The tread of a driven, steered wheel for factory vehicles on smooth concrete.

1. Finished wheel: 200 mm in diameter and 70 mm wide.
2. It sits on a steel rim of 163 mm outside diameter and 70 mm width, blasted and primed. The rim has five grooves, 4 mm wide and 1.5 mm deep, at 12 mm pitch about the middle.
3. Load: 14.7 kN standing, 6.9 kN running with 2.1 kN sideways.
4. Braking puts up to 165 N m through it, and it is often turned on the spot.
5. A housing arches over the wheel at 103 mm radius.
6. Worn treads are exchanged together with their rim. 600 new wheels a year.

Polyurethane rubber of 92 Shore A is moulded straight on the rim, so bond and shape come from one operation and nothing has to be stretched on or clamped. The tread is 18.5 mm thick, which is what the 200 mm wheel leaves over the rim.

Braking loads the bond lightly. The force comes in where the tread stands on the floor, so only the bond above that patch is counted, roughly 30 mm of the circumference: 165 N m / 0.0815 m = 2.0 kN over 30 × 70 mm is 1.0 MPa, and a sound bond on blasted and primed steel holds several times that. Turning on the spot pushes sideways, and there the rubber that fills the five rim grooves keys the tread as well as the bond.

The outer edges have a 4 mm radius, since a square edge would be the first to tear when the wheel scrubs round. The rest of the surface is a plain cylinder, which keeps 62 mm of the width on the floor. How far the rubber sets after long standing at 14.7 kN has to be tested.

The model, in FreeCAD:

```python
"""Tyre."""

import FreeCAD as App
import Part
from FreeCAD import Vector

WHEEL_D = 200
WHEEL_W = 70
TYRE_EDGE = 4
RIM_OD = 163
RIM_GROOVES, RIM_GROOVE_W, RIM_GROOVE_DEEP = range(-24, 25, 12), 4, 1.5  # they key the tread


def rim_grooves():
    return [
        tube(RIM_OD - 2 * RIM_GROOVE_DEEP, RIM_OD + 1, z - RIM_GROOVE_W / 2, z + RIM_GROOVE_W / 2)
        for z in RIM_GROOVES
    ]


def tube(bore, outside, low, high):
    base = Vector(0, 0, low)
    outer = Part.makeCylinder(outside / 2, high - low, base)
    return outer.cut(Part.makeCylinder(bore / 2, high - low, base))


tyre = tube(RIM_OD, WHEEL_D, -WHEEL_W / 2, WHEEL_W / 2)
outer_edges = [
    e for e in tyre.Edges
    if isinstance(e.Curve, Part.Circle) and abs(e.Curve.Radius - WHEEL_D / 2) < 0.01
]
tyre = tyre.makeFillet(TYRE_EDGE, outer_edges)
tyre = tyre.multiFuse(rim_grooves()).removeSplitter()

result = tyre
Part.show(result)
```
